Our printer's paper roll needs a spindle to turn on. The roll is 80 mm wide and 40 mm across, on a 12 mm bore core, and weighs 75 g.

The spindle drops by hand into open-topped slots in two upright aluminium plates, each 2 mm thick, whose inner faces are 85 mm apart. The slots are 6.3 mm wide. Outside the plates there is free room up to 51 mm from the middle on either side. The printer draws the paper off in short pulls, so the roll must turn easily. The plates keep the roll in place sideways; the spindle must not slip out of its slots. The user slides a new roll on from either end, without tools. It runs dry, indoors. 800 a year.

Acetal runs dry on aluminium with little friction, so the spindle needs no bushes. It is turned from 10 mm rod, and only the ends are cut.

The body stays at 10 mm, which gives the 12 mm core 2 mm of play and lets a roll slide on freely. Each end has a 6 mm journal, 0.3 mm smaller than its slot. The spindle is 96 mm long, so the journals reach 3.5 mm past the plates and can't drop out, yet stay 3 mm inside the free room.

A short cone joins body and journal and ends 42.3 mm from the middle, 0.2 mm from the plate. That limits the spindle's end play to a few tenths of a millimetre, and the cone guides the core on when a roll is changed. Both ends are alike, so the spindle can go in either way round. The tips are chamfered so that no sharp edge meets the fingers or catches in the core.

CAD program (OpenSCAD, mm):

```openscad
// Paper spindle.

$fn = 96;

// Lower half of the profile, as [radius, z]
SPINDLE = [[2.5, -48], [3, -47.5], [3, -42.3], [5, -39.3]];

function to_axis(profile) = [
    [0, profile[0][1]],
    each profile,
    [0, profile[len(profile) - 1][1]]
];

module turned(points) {
    rotate_extrude() polygon(points);
}

turned(to_axis([
    each SPINDLE,
    for (i = [len(SPINDLE) - 1 : -1 : 0]) [SPINDLE[i][0], -SPINDLE[i][1]]
]));
```
